- In a wheel of twelve nozzles, each nozzle slide has a roller, 7 mm across and 3 wide. This jaw carries the lowest roller from below and lifts it; a second jaw above pushes it down.
- Datum: the wheel's axis (z) and the plane of the nozzles (y, forward).
- Rollers run at radius 25, y 8.2 to 11.2, in a fixed circular track with flanks at radii 21.35 and 28.65. The track is open toward the wheel at y 7.5, and its floor lies at y 12; the wheel's front face turns at y 7. The track has a gap 10.8 mm wide at the bottom, which the jaws must bridge.
- The upper jaw ends at z -25.
- A slider in front of the jaws, with its back face at y 36, moves both 16 mm. Its cheeks are 10.08 mm apart; an M3 screw comes through at z -29.
- A sensor hangs underneath on two M2 screws at y 18.5 and 23.
- Up to 23 N, 15,000 strokes an hour. 600 a year.

Rollers cross this jaw all day, so its flank must be as hard and as true as the track it continues. It is milled from 16MnCr5, case hardened and ground.

The joint with the upper jaw lies at z -25, on the rollers' own path. That leaves the curved flank, radius 28.65 and 4.5 mm wide, open to the grinding wheel; in a one-piece slot the wheel would have to fit between two flanks 7.3 mm apart.

The body is 10 mm wide: 0.04 mm to each of the slider's cheeks and 0.4 mm to each end of the track. It is 8 mm high and 28.5 long, and 4.35 mm of steel remains under the roller. At the slider's face, 23 N on a 26.3 mm lever gives 605 N mm, or 5.7 MPa in the 10 x 8 section.

An M3 thread in the end face holds it, and two M2 threads underneath take the sensor.

CAD program (build123d, mm):

```python
"""Lower jaw, drawn from the wheel's axis and the plane of the nozzles.
The last line sets it in the machine, where that datum lies at (-140, -548, 1022)."""

import math
from functools import cache
from typing import NamedTuple
from build123d import *

X, Y, Z = Vector(1, 0, 0), Vector(0, 1, 0), Vector(0, 0, 1)
CUT = Mode.SUBTRACT
BOTH = (-1, 1)
PITCH = {2: 0.4, 2.5: 0.45, 3: 0.5, 4: 0.7, 5: 0.8, 6: 1, 8: 1.25, 10: 1.5, 12: 1.75}  # ISO 261, coarse
CAP = "ISO4762"


class Fix(NamedTuple):
    """A set of like screws: size, the way they are driven, the thickness they clamp, and where their heads bear."""

    d: float
    length: float
    way: Vector
    grip: float
    seats: list
    norm: str = CAP


def corner_arc(before, corner, after):
    """Start, middle and end of the arc that rounds a corner (u, v, radius)."""
    a, b, c = (Vector(*p[:2]) for p in (before, corner, after))
    back, on = (a - b).normalized(), (c - b).normalized()
    half = math.radians(back.get_angle(on)) / 2
    reach = corner[2] / math.tan(half)
    return b + back * reach, b + (back + on).normalized() * (corner[2] / math.sin(half) - corner[2]), b + on * reach


def outline(points):
    """A flat face through corners (u, v), or (u, v, radius) where they are rounded."""
    corners = [corner_arc(points[k - 1], p, points[(k + 1) % len(points)]) if len(p) > 2 and p[2] else (Vector(*p[:2]),) for k, p in enumerate(points)]
    edges = []
    for here, following in zip(corners, corners[1:] + corners[:1]):
        if len(here) == 3:
            edges.append(Edge.make_three_point_arc(*here))
        if (following[0] - here[-1]).length > 1e-6:
            edges.append(Edge.make_line(here[-1], following[0]))
    return Face(Wire(edges))


def rect(u0, u1, v0, v1, radius=0):
    return [(u0, v0, radius), (u1, v0, radius), (u1, v1, radius), (u0, v1, radius)]


def prism(axis, span, *outlines, mode=Mode.ADD, taper=0):
    """Sketches on (y, z), (x, z) or (x, y), extruded along the axis from span[0] to span[1]."""
    way, plane = {"x": (X, Plane.YZ), "y": (Y, Plane.XZ), "z": (Z, Plane.XY)}[axis]
    faces = [Pos(way * span[0]) * (plane * outline(points)) for points in outlines]
    way = way * math.copysign(1, span[1] - span[0])
    extrude([face if face.normal_at().dot(way) > 0 else -face for face in faces], amount=abs(span[1] - span[0]), taper=taper, mode=mode)


def block(xs, ys, zs, mode=Mode.ADD):
    prism("z", zs, rect(*xs, *ys), mode=mode)


def aimed(at, way, x_dir=None):
    """The place at a point whose Z axis points along way."""
    return Location(Plane(origin=at, x_dir=x_dir, z_dir=way))


def rods(points, way, d, length, mode=Mode.ADD):
    with Locations(*[aimed(p, way) for p in points]):
        Cylinder(d / 2, length, align=(Align.CENTER, Align.CENTER, Align.MIN), mode=mode)


def bores(points, way, d, length):
    rods(points, way, d, length, CUT)


def turned(profile, at=(0, 0, 0), way=Z, mode=Mode.ADD):
    """A half section of corners (diameter, height), revolved; a third number is that corner's chamfer."""
    corners, points = [Vector(p[0] / 2, p[1]) for p in profile], []
    for k, (corner, p) in enumerate(zip(corners, profile)):
        neighbours = (corners[k - 1], corners[(k + 1) % len(corners)])
        points += [corner + (n - corner).normalized() * p[2] for n in neighbours] if len(p) > 2 else [corner]
    revolve(aimed(at, way) * (Plane.XZ * outline([(p.X, p.Y) for p in points])), Axis(at, way), mode=mode)


def tap(*fixes, through=0):
    """Tapped holes for screws: through a wall of that thickness, or blind with the core drilled deeper."""
    for fix in fixes:
        mouths, pitch = [Vector(p) + fix.way * fix.grip for p in fix.seats], PITCH[fix.d]
        deep = through or fix.length - fix.grip + 2 * pitch
        bores(mouths, fix.way, fix.d, deep)
        if not through:
            bores(mouths, fix.way, round(fix.d - pitch, 1), deep + 2 * pitch)


PIECES = {}


def piece(name, **entry):
    def listed(make):
        PIECES[name] = {key: value for key, value in entry.items() if value}
        make = cache(make)
        make.name = name
        return make

    return listed


def made(name, material, finish, **more):
    return piece(name, folder=name.lower().replace(" ", "_"), material=material, finish=finish, **more)


BOARD_Z = 925  # top face of the clamped board, above the floor


class Guide(NamedTuple):
    """A ball rail of ISO 12090: the rail, its holes, and its block."""

    name: str
    rail: tuple  # wide, high
    pitch: float
    hole: tuple  # screw, hole, counterbore, its depth
    block: tuple  # long, wide, top, underside
    holes: tuple  # screw, depth, apart along, apart across
    grams: tuple  # a metre of rail, a block


GUIDE_15 = Guide("15", (15, 15), 60, (4, 4.5, 7.5, 5.3), (61.4, 34, 28, 4.3), (4, 5, 26, 26), (1450, 180))
GUIDE_9 = Guide("miniature 9", (9, 6.5), 20, (3, 3.5, 6, 3.5), (28.9, 20, 10, 2), (3, 3, 10, 15), (380, 16))
Y_POSE = (-660, -160)
ARM_FACE = 40
X_POSE = (-140, -220)
MOUNT = 12
Z_STROKE, OVERTRAVEL, TIP = 16, 1, 82  # a bare nozzle reaches 1 below the board's face, for warp
STAR_Z = BOARD_Z + Z_STROKE - OVERTRAVEL + TIP
BACK_PLATE = (-32, -22)
HEAD_Y = ARM_FACE + GUIDE_15.block[2] + MOUNT - BACK_PLATE[0]
ROLLER_R = 25
ROLLER = ("683", 3, 7, 3)
ROLLER_PLAY = 0.15
TRACK = [2 * ROLLER_R + s * (ROLLER[2] + 2 * ROLLER_PLAY) for s in BOTH]  # diameters of the flanks that the rollers run between
FRONT_PLATE = (16, 26)
GUIDE_FACE = 7.5
GUIDE_FLOOR = 12
JAW_WIDE = 10
JAW_Z = (-33, -17)
SLIDER_Y = (FRONT_PLATE[1] + GUIDE_9.block[2], 42)
JAW_FIX = Fix(3, 12, -Y, 6, [(0, SLIDER_Y[1], z) for z in (-21, -29)])
TOUCH_FIX = Fix(2, 6, Z, 3, [(0, y, JAW_Z[0] - 3) for y in (18.5, 23)])


def roller_track(stock=0, outer=None):
    inner, outer = TRACK[0] + 2 * stock, outer or TRACK[1] - 2 * stock
    turned([(inner, GUIDE_FACE), (outer, GUIDE_FACE), (outer, GUIDE_FLOOR), (inner, GUIDE_FLOOR)], way=Y, mode=CUT)


def jaw_half(name, span, seat, *fixes):
    """The jaw is split along the roller's path, so that both flanks lie open to the grinding wheel."""

    @made(name, "case-hardening steel 16MnCr5", "ground steel")
    def make_jaw(stock=0):
        with BuildPart() as part:
            block((-JAW_WIDE / 2, JAW_WIDE / 2), (GUIDE_FACE, SLIDER_Y[0]), span)
            roller_track(stock)
            tap(JAW_FIX._replace(seats=[seat]), *fixes)
        return part.part

    return make_jaw


make_lower_jaw = jaw_half("Lower jaw", (JAW_Z[0], -ROLLER_R), JAW_FIX.seats[1], TOUCH_FIX)
BODIES, JOINS, COUNT = {"frame": []}, [], {}
SINGLE = ("frame", "table", "board", "moving rail", "left screw", "right screw")  # bodies of which the machine has one; the others bear their site's number


class Site:
    """A sub-assembly: where its datum lies, whether it is the mirror image of the one drawn, and its steps of assembly."""

    def __init__(self, name, place=Location(), other_hand=False, body="frame", within=None):
        self.name, self.place, self.other_hand, self.body = name, place, other_hand, body
        self.steps = within.steps if within else []
        self.copies, self.last = {}, []

    def way(self, v):
        v = Vector(v)
        return Plane(self.place).from_local_coords(Vector(v.X, -v.Y if self.other_hand else v.Y, v.Z)) - self.place.position

    def at(self, *point):
        return self.place.position + self.way(point)

    def locate(self, spot, shape, flip):
        """In a mirrored site a piece is turned over its own plane of symmetry, square to flip; without flip it is the mirrored piece."""
        if not self.other_hand:
            return self.place * spot
        axis = {"x": X, "y": Y, "z": Z, None: Vector()}[flip]
        middle = axis * axis.dot(shape.bounding_box().center())
        plane = Plane(spot * Pos(middle))
        return aimed(self.at(*plane.origin), self.way(plane.z_dir) * (-1 if flip == "z" else 1), self.way(plane.x_dir) * (-1 if flip == "x" else 1)) * Pos(-middle)

    def __getitem__(self, name):
        return self.copies[name][0]

    def moves(self, come, travel):
        """The way in of a step: from one side, or along a list of straight moves from its place outward."""
        return {"path": [self.way(move) for move in come]} if isinstance(come, tuple) else {"from": self.way(come), "travel": travel}

    def aside(self, come, travel):
        """Its steps as a group that is built on the bench, and the step that brings it."""
        return [{"group": self.name, "steps": self.steps}, {"put": ["@" + self.name], **self.moves(come, travel)}]


def put(make, sites, spots=(Location(),), come=Z, body=None, flip="y", join=None, unit=False, fitted=False, travel=None, **step):
    """Copies of a piece at the spots of each site. come: the side they come from, or one side for each spot.
    body: what moves them, or one for each spot. join: (piece, kind). unit: they come with the piece before them.
    fitted: they are put on the piece before them on the bench."""
    shape, copies = make(), []
    for site in sites:
        names = []
        for k, spot in enumerate(spots):
            COUNT[make.name] = COUNT.get(make.name, 0) + 1
            names.append(f"{make.name}-{COUNT[make.name]}")
            mover = body[k] if isinstance(body, list) else body
            BODIES.setdefault(f"{mover} {site.name[-1]}" if mover and mover not in SINGLE else mover or site.body, []).append(names[-1])
            copies.append(site.locate(spot, shape, flip) * shape)
        site.copies[make.name] = site.copies.get(make.name, []) + names
        for other, kind in [join] if isinstance(join, tuple) else join or []:
            mates = site.copies.get(other, [other])[-len(names) :]
            JOINS.extend([name, mates[k % len(mates)], kind] for k, name in enumerate(names))
        batches = [([name], side) for name, side in zip(names, come)] if isinstance(come, list) else [(names, come)]
        if unit:
            for before, (batch, _) in zip(site.last, batches):
                before["put"] += batch
        elif fitted:
            for before, (batch, side) in zip(site.last, batches):
                group = f"{before['put'][0].removeprefix('@')} with {batch[0]}"
                site.steps.insert(site.steps.index(before), {"group": group, "steps": [dict(before), {"put": batch, **site.moves(side, travel)}]})
                before["put"] = ["@" + group]
        else:
            site.last = [{"put": batch, **(step or site.moves(side, travel or round(shape.bounding_box().diagonal) + 10))} for batch, side in batches]
            site.steps += site.last
    return copies


GANTRIES = [Site(f"gantry {n}", Pos(0, s * y), n == 2, f"gantry {n}") for n, s, y in zip((1, 2), (1, -1), Y_POSE)]
HEAD_PLACES = [Pos(g.at(x, HEAD_Y, STAR_Z)) * Rot(0, 0, 180 * g.other_hand) for g, x in zip(GANTRIES, X_POSE)]


def heads(name, body="head"):
    return [Site(f"{name} {n}", place, body=f"{body} {n}") for n, place in enumerate(HEAD_PLACES, 1)]


FRONTS = heads("front")

result = [*put(make_lower_jaw, FRONTS, come=-Y, body='jaw')][0]
```
